The pilot's thumbs work over this part: it closes a handheld remote from above and surrounds both sticks. Heights run from the remote's underside, positions from its middle, +y away from the pilot; mm.

- It sits on the lower half at z = 30.4, whose walls are 2.4 thick. Shared outline: 84 deep, 100 wide at the ends, bowed to 120; near-side recess 73 narrowing to 51.6, 23 deep.
- Sticks pivot at (±31.5, 22.6, 26) and tilt 25° each way about x and y, also about both at once. Each has a dome of 15.2 radius about its pivot and a 10.4 stem. The thumb pads dip to z = 36.
- M3 screws rise through 8 diameter posts that end at z = 21, at (±43.5, -33) and (±50.5, 11), and reach z = 25. Owners reopen the case for repair.
- The lower half's far wall is missing above z = 21 between x = ±10. A 3 mm lamp (x = 6.5) and a 2 mm square knob (centre sliding from x = -4 to -2) look out at z = 21.
- A thumb leans on it with 60 N.
- 200 are needed yearly.

A 60 N thumb between the sticks is the load that sets the thickness. The part is a flat PETG slab 4.6 mm thick, as deep as its edge chamfer and land. Over the 61 mm from recess to far wall, the strip between the openings, 33 mm wide at its narrowest, sees 60 x 61 / 4 = 915 N mm, or 8 MPa if solid. It prints show face down, with everything else standing up.

With both axes at full tilt a stem reaches about 12.6 mm from the opening's centre at the top face, so 27 mm openings clear it. Inside they are hollowed to a sphere of 15.7 mm radius, which leaves the domes 0.5 mm.

Four posts come down to z = 21 and take heat-set M3 inserts, because plastic threads would wear with reopening. A lip 2 mm deep locates the top inside the lower walls with 0.25 mm of play. A tongue 19.5 mm wide fills the gap in the far wall, and its lower edge completes the openings for lamp and knob.

The model, in build123d:

```python
"""Case top. As deep as its chamfer, so that a thumb can lean on it."""

import math
from build123d import *

LEAD_IN = 0.3
CASE_W, CASE_L, CASE_H, CASE_END_W, CASE_CHAMFER = 120, 84, 35, 100, 4
RECESS_MOUTH, RECESS_BACK, RECESS_DEPTH = 73, 51.6, 23
CORNER_R, FAR_CORNER_R = 4.5, 8
EDGE_LAND = 0.6  # a bevel ends in three square layers, not in a knife edge
SEAM_Z = CASE_H - CASE_CHAMFER - EDGE_LAND
WALL, LIP_T, LIP_H, PRINT_PLAY, CASE_LEAD_IN = 2.4, 1.2, 2, 0.25, 0.4
PANEL_W, PANEL_Z = 20, 21  # a tongue of the top closes the far wall over lamp and switch
STICK_X, STICK_Y, OPENING_D, OPENING_CHAMFER = 31.5, 22.6, 27, 0.4
STICKS = [(-STICK_X, STICK_Y), (STICK_X, STICK_Y)]
POSTS = [(sx * x, y) for x, y in ((43.5, -33), (50.5, 11)) for sx in (-1, 1)]
POST_D = 8
POST_Z = 21
INSERT_D = 4
INSERT_HOLE_L = 6
PCB_TOP = 19
LAMP_X = 6.5
LAMP_HOLE_D = 3.4
POWER_SWITCH_AT = (-3, 36.4)
SWITCH_THROW = 2
KNOB = 2
PIVOT_H = 7
PIVOT_Z = PCB_TOP + PIVOT_H
DOME_R = 15.2
UP = (Align.CENTER, Align.CENTER, Align.MIN)


def profile(points, plane=Plane.XZ):
    """A closed outline of straight lines on a plane."""
    with BuildSketch(plane) as sketch:
        with BuildLine():
            Polyline(*points, close=True)
        make_face()
    return sketch.sketch


def case_body(inset=0.0):
    """The case as one solid, or the room that lies inset from its outside."""
    near, far, back = -CASE_L / 2, CASE_L / 2, RECESS_DEPTH - CASE_L / 2
    edge = CASE_CHAMFER - inset * (2 - math.sqrt(2))
    with BuildPart() as body:
        with BuildSketch(Plane.XY.offset(inset)) as plan:
            with BuildLine():
                for side in (-1, 1):
                    ThreePointArc((side * CASE_END_W / 2, near), (side * CASE_W / 2, 0), (side * CASE_END_W / 2, far))
                    Polyline((side * CASE_END_W / 2, near), (side * RECESS_MOUTH / 2, near), (side * RECESS_BACK / 2, back))
                Line((-RECESS_BACK / 2, back), (RECESS_BACK / 2, back))
                Line((-CASE_END_W / 2, far), (CASE_END_W / 2, far))
            make_face()
            if inset:
                offset(amount=-inset, kind=Kind.INTERSECTION, mode=Mode.REPLACE)
            fillet(plan.vertices().group_by(Axis.Y)[1], CORNER_R + inset)
            fillet(plan.vertices().group_by(Axis.Y)[-1], FAR_CORNER_R - inset)
            fillet(plan.vertices().group_by(Axis.Y)[0], max(CORNER_R - inset, edge + 0.4))
        extrude(amount=CASE_H - 2 * inset)
        levels = body.edges().group_by(Axis.Z)
        chamfer(levels[0] + levels[-1], edge)
    return body.part


def seam_outline(inset):
    return Pos(0, 0, SEAM_Z - CASE_H / 2) * section(case_body(inset), Plane.XY.offset(CASE_H / 2), mode=Mode.PRIVATE)


def insert_hole():
    """For an M3 heat-set insert that goes in from z = 0."""
    r = INSERT_D / 2
    with BuildPart() as hole:
        revolve(profile([(0, 0), (r + LEAD_IN, 0), (r, LEAD_IN), (r, INSERT_HOLE_L), (0, INSERT_HOLE_L)]), Axis.Z)
    return hole.part


def wall_openings():
    """The lamp's hole and the switch's slot, both split by the lower edge of the top's tongue."""
    with BuildPart() as openings:
        with BuildSketch(Plane.XZ.offset(-CASE_L / 2 - 1)):
            with Locations((LAMP_X, PANEL_Z)):
                Circle(LAMP_HOLE_D / 2)
            with Locations((POWER_SWITCH_AT[0], PANEL_Z)):
                Rectangle(KNOB + SWITCH_THROW + 1, KNOB + 0.8)
        extrude(amount=WALL + 2)
    return openings.part


outside, windows, seat = case_body(), wall_openings(), insert_hole()
lip, pocket = seam_outline(WALL + PRINT_PLAY), seam_outline(WALL + PRINT_PLAY + LIP_T)
with BuildPart() as top:
    add(outside)
    split(bisect_by=Plane.XY.offset(SEAM_Z), keep=Keep.TOP)
    extrude(lip, amount=LIP_H, dir=(0, 0, -1))
    chamfer(top.edges().group_by(Axis.Z)[0], CASE_LEAD_IN)
    extrude(pocket, amount=LIP_H, dir=(0, 0, -1), mode=Mode.SUBTRACT)
    with Locations((0, CASE_L / 2, SEAM_Z)):
        Box(PANEL_W - 2 * PRINT_PLAY, WALL + PRINT_PLAY, SEAM_Z - PANEL_Z - 0.2, align=(Align.CENTER, Align.MAX, Align.MAX))
    with Locations([(x, y, POST_Z) for x, y in POSTS]):
        Cylinder(POST_D / 2, CASE_H - POST_Z - WALL / 2, align=UP)
        add(seat, mode=Mode.SUBTRACT)
    # stick openings, relieved inside for the domes
    with Locations([(x, y, PIVOT_Z) for x, y in STICKS]):
        Cylinder(OPENING_D / 2, CASE_H, align=UP, mode=Mode.SUBTRACT)
        Sphere(DOME_R + 0.5, mode=Mode.SUBTRACT)
    chamfer([edge for wire in top.faces().sort_by(Axis.Z)[-1].inner_wires() for edge in wire.edges()], OPENING_CHAMFER)
    add(windows, mode=Mode.SUBTRACT)

result = top.part
```
